- Low rail along each side of a dressing table's top. It keeps bottles and brushes from rolling off.
- Datum: the top's upper face, at the rear face of the back rail that it joins.
- The back rail is 18 mm thick and 120 mm high, and butts against this part's inner face.
- The tabletop is 18 mm solid spruce with its grain from left to right, so its depth changes with the seasons. Its front corner starts to curve 403 mm ahead of the datum.
- The sitter's arms pass over the front end.
- It bears none of the top's 30 kg; only light things lean on it.
- Fixings must not show from above.
- Two a year, one per side.

At the back the gallery matches its neighbour's 120 mm. From there it falls in a double wave to about 60 mm and ends in a nose of 50 mm radius, so that it is low where arms pass. At 372 mm long it stops 31 mm before the tabletop's corner begins to curve.

I rout it from 18 mm spruce with the grain along its length. The tabletop's grain runs the other way, so the two cannot be fixed rigidly from end to end. Two pilot holes, 40 and 160 mm from the back, take fixed screws from below, 27 mm deep. A third at 310 mm is for a screw that can slide with the tabletop; there the gallery is 60 mm high and the hole only 19 mm deep.

The upper and front edges are rounded to 5 mm on both faces. The shape is symmetrical through its thickness, so one pattern serves both sides.

The model, in build123d:

```python
"""Side gallery, drawn lying flat: from the datum x runs to the front and y up; z is its thickness.

The screws' places are the table's: +x is the front, +y the right, and z is up from the floor.
"""

from build123d import *

BOARD = 18                                   # edge-glued spruce
LEFT, RIGHT = -1, 1
SIDES = {LEFT: "left", RIGHT: "right"}
TOP_Z = 750
UNDER_Z = TOP_Z - BOARD
GALLERY_HALF, GALLERY_H, GALLERY_L, GALLERY_EDGE_R = 560, 120, 372, 5
GALLERY_WAVE = ((145, GALLERY_H), (238, 70), (GALLERY_L, 52))
GALLERY_WAVE_R = (130, 150, 50)
DRILLS = {2.9: (2, 3.2), 3: (2, 3.2), 3.5: (2.4, 3.8), 4: (2.7, 4.3), 4.2: (2.8, 4.5), 5: (3.3, 5.5)}
X, Y, Z = Vector(1, 0, 0), Vector(0, 1, 0), Vector(0, 0, 1)


def facing(way, x, y, z):
    """A fastener's place: its head looks this way."""
    return Location(Plane((x, y, z), z_dir=way))


def sideways(x, y, z):
    """A board that stands from back to front; its thickness runs to the left."""
    return Location(Plane((x, y, z), x_dir=X, z_dir=-Y))


def both(*values):
    return [s * v for v in values for s in SIDES]


SIDE_GALLERY_HOME = {s: sideways(0, s * (GALLERY_HALF - BOARD / 2) + BOARD / 2, TOP_Z) for s in SIDES}
MID = BOARD / 2
SIDE_GALLERY_SCREWS = [facing(-Z, x, y, UNDER_Z) for y in both(GALLERY_HALF - MID) for x in (40, 160)]
SLOT_WASHERS = [facing(-Z, 310, y, UNDER_Z) for y in both(GALLERY_HALF - MID)]      # in slots: the top swells across its grain
SLOT_SCREWS = [p * Pos(0, 0, 1) for p in SLOT_WASHERS]


def within(home, places):
    """Fasteners' places as the piece that stands at home sees them."""
    return [home.inverse() * p for p in places]


def holes(home, places, d, depth):
    with Locations(*within(home, places)):
        Hole(d / 2, depth)


def pilots(home, places, d, length):
    holes(home, places, DRILLS[d][0], length)


def outline(*corners):
    """A polygon; a third number is the radius of that corner."""
    with BuildSketch() as shape:
        with BuildLine():
            Polyline(*[c[:2] for c in corners], close=True)
        make_face()
        for c in corners:
            if len(c) == 3:
                fillet(shape.vertices().sort_by_distance((c[0], c[1], 0))[0], c[2])
    return shape.sketch


def rim(part, end):
    """The outer edges of the lower (0) or upper (-1) face."""
    return part.faces().filter_by(Axis.Z).group_by(Axis.Z)[end].sort_by(SortBy.AREA)[-1].outer_wire().edges()


wave = [(*p, r) for p, r in zip(GALLERY_WAVE, GALLERY_WAVE_R)]
with BuildPart() as gallery:
    extrude(outline((0, 0), (GALLERY_L, 0), *reversed(wave), (0, GALLERY_H)), BOARD, dir=Z)
    fillet([e for e in rim(gallery, 0) + rim(gallery, -1) if e.center().X > 1 and e.center().Y > 1], GALLERY_EDGE_R)
    pilots(SIDE_GALLERY_HOME[LEFT], SIDE_GALLERY_SCREWS, 4, 45)
    pilots(SIDE_GALLERY_HOME[LEFT], SLOT_SCREWS, 4.2, 38)

result = gallery.part
```
